Job: the dark face window of a toy astronaut's helmet. Two blue LEDs must shine through it as eyes, while the parts behind it stay hard to see.

Measured forward from the middle of the helmet, a 52.4 mm ball:

- It sits in a round recess, 39.55 mm across at its floor and slightly wider toward the front.
- A flat mask lies on that floor, and its face is at 13.7 mm. The visor's edge presses on it.
- A circuit board with the LEDs hangs behind, its front at 9.4 mm. It has 2.5 mm holes 14.4 mm to each side and 2 mm above the middle, and the visor must carry it.
- Openings of 4.9 mm through the helmet's face line up with those holes. Round each, a sleeve of the helmet, 7.2 mm across, runs back to 9.4 mm, and the board rests on its end.
- The outside should continue the ball.

It will be dropped and knocked. Expect 200,000 a year.

Light has to pass and knocks must not crack it, so I choose smoked polycarbonate over brittle acrylic. It is injection moulded in a polished tool and gated on the foot of the rim, which the helmet hides.

The shell is a dome 1.4 mm thick. Its foot is 39.4 mm across, which leaves under 0.1 mm a side in the recess. Its crown stands 25.6 mm forward, just within the helmet's ball. The wall leans in by 1.5° so that it releases. A small bead runs round the edge.

Two bosses of 4.6 mm reach back through the helmet's openings and end at 9.7 mm, 0.3 mm short of the board. Their pilots are 1.9 mm, for 2.3 mm tapping screws. Those two screws pull the board, the helmet's face, the mask and the visor together, so no screw or glue shows from the front. The gap of 0.3 mm lets them do so: the board bears on the helmet's sleeves alone, and the screws draw the visor down. With bosses that end level with the sleeves, the board stops on both at once, and a visor that is slightly loose on its mask stays loose.

The part in build123d (millimetres):

```python
"""Visor."""

import cmath
import math
from build123d import *

RIB = 1.2
RIB_DRAFT = 0.7
HOLE_DRAFT = 0.75
DRAFT = 1
SKIN_DRAFT = 1.5
ROOF = 40  # bosses and ribs run up until they meet the shell
PILOT_D = 1.8
BOSS_D = 4.6
LEFT, RIGHT = 1, -1


def turn(point, angle, about=(0, 0)):
    """A point of the plane, turned about the origin and set down at about."""
    p = complex(*point) * cmath.exp(1j * math.radians(angle)) + complex(*about)
    return p.real, p.imag


VISOR_R, VISOR_RIM, VISOR_TOP, VISOR_WALL = 19.7, 17, 25.6, 1.4
VISOR_BEAD = [(16.5, 18.5), (16.5, 19.6), (17.9, 19.5), (18.6, 19), (18.8, 18.3), (18.4, 17.4)]  # round the visor's edge: height and radius
FACE_Z, MASK_T, EYE_BOARD_Z = 12.5, 1.2, 9.4  # floor of the recess behind the visor, and what lies on and under it
EYE_Y = 2
EYES, VISOR_POSTS = ([(s * x, EYE_Y) for s in (LEFT, RIGHT)] for x in (6, 14.4))
POST_GAP = 0.3  # the bosses end this far short of the board, so that its screws draw the visor down


def slope(height, draft=DRAFT):
    return abs(height) * math.tan(math.radians(draft))


def pin(at, z0, z1, d, draft=DRAFT):
    """A round boss or core pin: d across at z0, wider toward z1."""
    return Solid.make_cone(d / 2, d / 2 + slope(z1 - z0, draft), abs(z1 - z0), Plane((*at[:2], z0), x_dir=(0.6, 0.8, 0), z_dir=(0, 0, z1 - z0)))


def hole(at, mouth, floor, d):
    """A cored hole: d across at its mouth, narrower toward its floor."""
    return pin(at, mouth, floor, d, -HOLE_DRAFT)


def outline(points, radius=0.0):
    """A polygon with rounded corners."""
    area = sum(a[0] * b[1] - b[0] * a[1] for a, b in zip(points, [*points[1:], points[0]]))
    face = Face(Wire.make_polygon([Vector(*p) for p in (points if area > 0 else points[::-1])]))
    return face.fillet_2d(radius, face.vertices()) if radius else face


def prism(face, z0, z1, draft=RIB_DRAFT):
    """A rib, pad or pocket: the face's outline at z0, wider toward z1."""
    body = Solid.extrude(Pos(0, 0, z0) * face, (0, 0, z1 - z0))
    sides = [side for side in body.faces() if abs(side.normal_at().Z) < 0.5]
    return body.draft(sides, Plane((0, 0, z0), z_dir=(0, 0, z0 - z1)), draft) if draft else body


def turned(profile, axis, at=(0, 0, 0)):
    """A solid of revolution about X, Y or Z through at; the profile is (along, radius)."""
    spots = {"X": lambda a, r: (a, 0, -r), "Y": lambda a, r: (0, a, -r), "Z": lambda a, r: (r, 0, a)}[axis]
    face = Face(Wire.make_polygon([Vector(spots(a, r)) + Vector(*at) for a, r in profile]))
    return Solid.revolve(face, 360, Axis(Vector(*at), {"X": Axis.X, "Y": Axis.Y, "Z": Axis.Z}[axis].direction))


def web(at, angle, start, end, z0, wide=RIB):
    """A rib that runs out from a point."""
    return prism(outline([turn(p, angle, at) for p in ((start, -wide / 2), (end, -wide / 2), (end, wide / 2), (start, wide / 2))]), z0, ROOF)


def pilot_boss(at, z0, tie=None):
    """The boss that a screw cuts its thread in."""
    boss = pin(at, z0, ROOF, BOSS_D)
    return (boss if tie is None else boss + web(at, tie, 0, 7, max(z0, 0) + 2, 2.8)) - hole(at, z0 - 1, ROOF + 1, PILOT_D + 0.08)


def cap_section(radius, foot, rim, top):
    """The section of a round, domed solid."""
    edge = (radius - slope(rim - foot, SKIN_DRAFT), rim)
    with BuildSketch(Plane.XZ) as section:
        with BuildLine():
            Polyline(edge, (radius, foot), (0, foot), (0, top))
            TangentArc((0, top), edge, tangent=(1, 0))
        make_face()
    return section.sketch


foot = FACE_Z + MASK_T
with BuildPart() as visor:
    add([pilot_boss(at, EYE_BOARD_Z + POST_GAP) for at in VISOR_POSTS])
    revolve(cap_section(VISOR_R, 0, VISOR_RIM - 0.5, VISOR_TOP - VISOR_WALL / 2), Axis.Z, mode=Mode.INTERSECT)
    with BuildPart():
        revolve(cap_section(VISOR_R, foot, VISOR_RIM, VISOR_TOP), Axis.Z)
        add(turned(VISOR_BEAD, "Z"))
        revolve(cap_section(VISOR_R - VISOR_WALL, foot, VISOR_RIM - VISOR_WALL / 2, VISOR_TOP - VISOR_WALL), Axis.Z, mode=Mode.SUBTRACT)

result = visor.part
```
